We want no play in the last gear stage of a robot's forearm roll axis. The output gear is split: a fixed half carries the load, and your half is turned against it by springs, so that together they hold both flanks of the pinion.

Take the joint face between the halves as zero.
- Fixed half: 108 teeth, module 1, profile shift -0.3, with a 40 mm hub that your half turns on.
- A circlip on that hub sits 4.1 mm from the joint.
- Eight M4 screw heads, 7 mm across on a 71 mm circle, stand 1 mm proud of the joint and are tightened through your half.
- Eight springs, 5.5 mm across and 14 mm long as fitted, lie along a 90 mm circle, half sunk in each gear. Together they give 20 N m.
- Pinion: 14 teeth, shift +0.3, 61 mm away. It is cut on a countershaft, which goes in together with its wheel. The wheel is 78 mm across and begins 7 mm from the joint, on your side.

Someone has to get the pinion in against the springs. Grease lubricated, 150 a year.

The teeth must match the fixed half exactly: 108, module 1, shift -0.3, tip circle 109.4 mm. The gear is 4 mm thick, which leaves 0.1 mm under the circlip so that it can turn but not tilt.

The springs load its teeth with 20 / 0.054 = 370 N over 4 mm of width. With sliding on every reversal that calls for hard flanks, so it is 16MnCr5, hobbed and case-hardened. The bore is ground afterwards to run 0.04 mm over the hub. Both faces are ground too, because so thin a disc warps in the quench and has only that 0.1 mm to spare.

Eight pockets, 2.8 mm deep, take half of each spring and leave a 1.2 mm floor. Each spring bears on one end of its pocket here and on the opposite end in the other gear. Eight 8.5 mm holes clear the proud screw heads and let the key through.

A 4 mm hole on the spring circle takes a pin through both halves. It holds the teeth in line while the pinion goes in, and is then pulled. Turn the gear first so that this hole lies on the side away from the pinion: within 42° of it, the countershaft's wheel would cover the pin.

The model, in CadQuery:

```python
"""J4 scissor gear. The joint face lies at z = 23, and the gear reaches from there down to z = 19, toward the circlip."""

import math
import cadquery as cq

SLIP = 0.04  # what a pilot is under its bore
MODULE, COUNT, SHIFT = 1, 108, -0.3
TIP = MODULE * (COUNT + 2 + 2 * SHIFT)
BACKLASH = 0.05 * MODULE
COUNTER_LINE = -69
SCISSOR_TEETH = (19, 23)
THICKNESS = SCISSOR_TEETH[1] - SCISSOR_TEETH[0]
SCISSOR_TURN = math.degrees(1.8 * BACKLASH / (MODULE * COUNT))
J4_GEAR_TURN = COUNTER_LINE + 360 + 180 / COUNT - SCISSOR_TURN
SPRING_FITTED_LENGTH, SPRING_CIRCLE, SPRING_POCKET = 14, 90, (8.5, 2.8)
SCISSOR_PIN = (SPRING_CIRCLE / 2, 0)  # a pin through both halves holds their teeth in line while the countershaft goes in
HUB4_D = 40
SCREW_CIRCLE, SCREW_COUNT, COUNTERBORE = 71, 8, 8.5


def polar(radius, angle):
    return radius * math.cos(math.radians(angle)), radius * math.sin(math.radians(angle))


def tooth_gaps():
    """Involute gaps of 20 degrees round z, with a tooth on +x."""
    m, n, shift = MODULE, COUNT, SHIFT
    pressure = math.radians(20)
    base, root, tip = m * n / 2 * math.cos(pressure), m * (n / 2 - 1.25 + shift), TIP / 2 + 0.05

    def flank(radius, side):
        roll = math.acos(min(1, base / radius))
        half = (math.pi / 2 + 2 * shift * math.tan(pressure) - BACKLASH / m) / n + math.tan(pressure) - pressure - math.tan(roll) + roll
        return polar(radius, 180 / n + side * (180 / n - math.degrees(half)))

    middle = (root + tip) / 2
    gap = (
        cq.Workplane("XY", origin=(0, 0, SCISSOR_TEETH[0]))
        .moveTo(*flank(root, -1))
        .threePointArc(flank(middle, -1), flank(tip, -1))
        .threePointArc(flank(tip + 0.3, 0), flank(tip, 1))
        .threePointArc(flank(middle, 1), flank(root, 1))
        .close()
        .extrude(THICKNESS)
        .val()
    )
    return cq.Workplane("XY").polarArray(0, 0, 360, n).eachpoint(lambda loc: gap.moved(loc))


def spring_pockets():
    """Each spring lies half in either gear, and bears on one end of each pocket."""
    width, depth = SPRING_POCKET
    pocket = (
        cq.Workplane("XY")
        .box(width, SPRING_FITTED_LENGTH + 0.5, depth, centered=(True, True, False))
        .edges("|Z")
        .fillet(1.6)
        .translate((0, -0.25, SCISSOR_TEETH[1] - depth))
        .val()
    )
    return (
        cq.Workplane("XY")
        .polarArray(SPRING_CIRCLE / 2, 22.5 - 2 * SCISSOR_TURN, 360, 8)
        .eachpoint(lambda loc: pocket.moved(loc))
    )


def make_j4_scissor_gear():
    floor = (0, 0, SCISSOR_TEETH[0])
    blank = (
        cq.Workplane("XY", origin=floor)
        .circle(TIP / 2)
        .circle((HUB4_D + SLIP) / 2)
        .extrude(THICKNESS)
        .faces("|Z")
        .edges()
        .chamfer(0.3)
    )
    screw_holes = (
        cq.Workplane("XY", origin=floor)
        .polarArray(SCREW_CIRCLE / 2, -J4_GEAR_TURN, 360, SCREW_COUNT)
        .circle(COUNTERBORE / 2)
        .extrude(THICKNESS)
    )
    pin_hole = cq.Workplane("XY", origin=floor).center(*SCISSOR_PIN).circle(4 / 2).extrude(THICKNESS)
    return blank.cut(screw_holes).cut(spring_pockets()).cut(pin_hole).cut(tooth_gaps())


result = make_j4_scissor_gear()
```
